- Front housing of a rotary drive that points a satellite's antennas and solar wings.
- Datum: front face, z = 0; the body runs to z = -66 mm.
- Two 50 x 65 x 7 mm ball bearings in 440C steel carry the output, with outer faces at z = 0 and -32. The output shaft clamps their inner rings towards each other. The outer rings must sit tight.
- A fixed gear ring, 85 mm outside and 7 mm thick, lies against a face at z = -50, on twelve M3 screws on a 76 mm circle. A 63 mm flexible gear turns in front of it.
- The motor housing behind is 110 mm across, with an 84.95 mm pilot and four M5 screws on a 96 mm circle at 45°.
- The front needs four M5 threads on the same circle at 0°.
- Peak torque 60 N m; 20 °C ± 60 K, vacuum.
- Six a year.

Temperature decides the material. Across a 65 mm seat, aluminium would outgrow the steel bearing by 65 x 12.8e-6 x 60 = 0.05 mm, and the tight fit would be gone. Titanium differs by less than 0.01 mm, so a seat of 64.98 mm keeps its hold.

The housing is turned. Each bearing seat opens towards its own end, and a 61 mm land between them gives both outer rings a 2 mm shoulder to be clamped against.

Behind the seats the bore widens to 68 mm, 2.5 mm clear of the flexible gear, and then to 85 mm for the gear ring and the motor's pilot. The step between them at z = -50 carries the twelve M3 threads. At 60 N m each screw sees 60 / (0.038 x 12) = 132 N.

The outside follows the motor housing at 110 mm. This leaves 3 mm of metal inside the rear M5 threads and 4.5 mm outside.

CAD program (FreeCAD, mm):

```python
"""Gear housing."""

import FreeCAD as App
import Part
from FreeCAD import Vector
from math import cos, radians, sin

Z = Vector(0, 0, 1)
PITCH = {3: 0.5, 4: 0.7, 5: 0.8, 6: 1, 8: 1.25, 12: 1.75}  # ISO metric coarse
HOUSING_FIT = 0.02
DRIVE_D = 110
DRIVE_PCD = 96
GEAR_L = 66
MAIN_BEARING = (50, 65, 7)
BEARING_SPAN = 32
SPLINE_D = 85
SPLINE_Z = -50
SPLINE_PCD = 76


def polar(r, angle):
    return (r * cos(radians(angle)), r * sin(radians(angle)))


def circle_of(pcd, count, start=0):
    return [polar(pcd / 2, start + 360 * k / count) for k in range(count)]


def blind_thread(d, point, along, depth):
    """The tap drill goes three pitches deeper than the thread."""
    thread = Part.makeCylinder(d / 2, depth, point, along)
    core = Part.makeCylinder((d - PITCH[d]) / 2, 3 * PITCH[d], point + along * depth, along)
    return thread.fuse(core)


def tapped(shape, d, points, along, depth):
    return shape.cut([blind_thread(d, Vector(*p), along, depth) for p in points])


def turned(profile, lead_in=0):
    """A section (r, z) about Z; square outside corners take the lead-in chamfer where there is room for it."""
    ring, points = [Vector(r, 0, z) for r, z in profile], []
    turn = sum(a.cross(b).y for a, b in zip(ring, ring[1:] + ring[:1]))
    for a, b, c in zip(ring[-1:] + ring[:-1], ring, ring[1:] + ring[:1]):
        square = abs((b - a).dot(c - b)) < 1e-6 and (b - a).cross(c - b).y * turn > 0
        if lead_in and square and b.x > 0 and min((b - a).Length, (c - b).Length) > 2.5 * lead_in:
            points += [b + (a - b).normalize() * lead_in, b + (c - b).normalize() * lead_in]
        else:
            points.append(b)
    section = Part.Face(Part.makePolygon(points + points[:1]))
    return section.revolve(Vector(0, 0, 0), Z, 360)


def stepped(*steps):
    """The side of a stepped round, from (diameter, z from, z to)."""
    return [p for d, z0, z1 in steps for p in ((d / 2, z0), (d / 2, z1))]


CASE_BOLTS, MOUNT_BOLTS = circle_of(DRIVE_PCD, 4, 45), circle_of(DRIVE_PCD, 4)
SPLINE_BOLTS = circle_of(SPLINE_PCD, 12)

seat, w = MAIN_BEARING[1] - HOUSING_FIT, MAIN_BEARING[2]
part = turned(stepped((DRIVE_D, -GEAR_L, 0), (seat, 0, -w), (round(seat) - 4, -w, w - BEARING_SPAN), (seat, w - BEARING_SPAN, -BEARING_SPAN),
                      (round(seat) + 3, -BEARING_SPAN, SPLINE_Z), (SPLINE_D, SPLINE_Z, -GEAR_L)), 0.5)
part = tapped(part, 5, [(*p, 0) for p in MOUNT_BOLTS], -Z, 11)
part = tapped(part, 5, [(*p, -GEAR_L) for p in CASE_BOLTS], Z, 12)
part = tapped(part, 3, [(*p, SPLINE_Z) for p in SPLINE_BOLTS], Z, 10)

result = part
Part.show(result)
```
